The motor of a position servo drives this wheel, the first of its reduction.

Heights are from the thrust face below the wheel. The motor pinion has 10 teeth, module 0.4, 20 degrees and profile shift +0.45. It is hardened steel, lies 14.6 mm from the wheel's axis and spans −0.7 to +2.3 mm. The ratio must be 6.2.

The wheel sits on a hardened 13-tooth pinion whose tooth crests are turned to 6.84 mm from 0 to 2.0 mm; above that they stand at 7.9 mm. The two must turn as one. The well round the wheel is 26.2 mm across with its floor at −0.3 mm, and the next wheel passes overhead at 2.4 mm.

Expect 0.72 N m at the motor's current limit and 1,195 rpm at full speed, in grease and both directions. 1,500 a year are needed.

A ratio of 6.2 on 10 teeth means 62 teeth, which at module 0.4 are 25.6 mm across the tips and clear the well by 0.3 mm. No profile shift is needed: the motor pinion's own shift already fills the 14.6 mm centre distance.

The tooth load is small: 0.72 N m on an 11.65 mm base radius is 62 N. A width of 2 mm carries it at 62 / (2 × 0.4) = 78 MPa before the tooth-form factor, and leaves 0.4 mm below the next wheel. It also matches the length of the pinion's seat.

This is the fastest wheel in the train and runs against a hardened pinion, so I use 16MnCr5, hobbed and case-hardened for wear. The bore is ground to 6.8 mm after hardening. Its 0.04 mm of interference on the pinion's turned-down crests carries the torque without a key. Chamfers of 0.2 mm at both ends start the press.

The part in CadQuery (millimetres):

```python
"""First wheel."""

from math import acos, cos, pi, radians, sin, tan
import cadquery as cq

EDGE_BREAK = 0.2
PRESSURE_ANGLE, BACKLASH = 20, 0.02
FIRST_WHEEL = (0.4, 62, 0)
FIRST_WHEEL_T = 2
FIRST_SEAT_D = 6.8


def tip_r(gear):
    module, teeth, shift = gear
    return module * (teeth / 2 + 1 + shift)


def teeth_of(gear):
    """The outline of a spur gear with involute flanks; one tooth points along +X."""
    module, teeth, shift = gear
    alpha = radians(PRESSURE_ANGLE)
    pitch_r = module * teeth / 2
    base_r, root_r = pitch_r * cos(alpha), tip_r(gear) - 2.25 * module
    thickness = module * (pi / 2 + 2 * shift * tan(alpha)) - BACKLASH

    def polar(r, angle):
        return r * cos(angle), r * sin(angle)

    def flank(r, tooth, side):
        roll = acos(min(base_r / r, 1))
        half = thickness / 2 / pitch_r + tan(alpha) - alpha - tan(roll) + roll
        return polar(r, 2 * pi * tooth / teeth + side * half)

    low_r, top_r = max(base_r, root_r), tip_r(gear)
    mid_r = 0.55 * low_r + 0.45 * top_r
    outline = cq.Workplane("XY").moveTo(*flank(root_r, 0, -1))
    for k in range(teeth):
        if root_r < base_r:
            outline = outline.lineTo(*flank(base_r, k, -1))
        outline = (
            outline.threePointArc(flank(mid_r, k, -1), flank(top_r, k, -1))
            .threePointArc(polar(top_r, 2 * pi * k / teeth), flank(top_r, k, 1))
            .threePointArc(flank(mid_r, k, 1), flank(low_r, k, 1))
        )
        if root_r < base_r:
            outline = outline.lineTo(*flank(root_r, k, 1))
        outline = outline.threePointArc(
            polar(root_r, 2 * pi * (k + 0.5) / teeth), flank(root_r, k + 1, -1)
        )
    return outline.close()


gear = FIRST_WHEEL
bore = FIRST_SEAT_D
width = FIRST_WHEEL_T

# The round edges of the bore's mouths
mouths = cq.selectors.BoxSelector(
    (-0.6 * bore, -0.6 * bore, -1), (0.6 * bore, 0.6 * bore, width + 1), boundingbox=True
)

result = (
    teeth_of(gear)
    .extrude(width)
    .faces(">Z")
    .workplane(origin=(0, 0, width))
    .hole(bore)
    .faces("<Z or >Z")
    .edges(mouths)
    .chamfer(EDGE_BREAK)
)
```
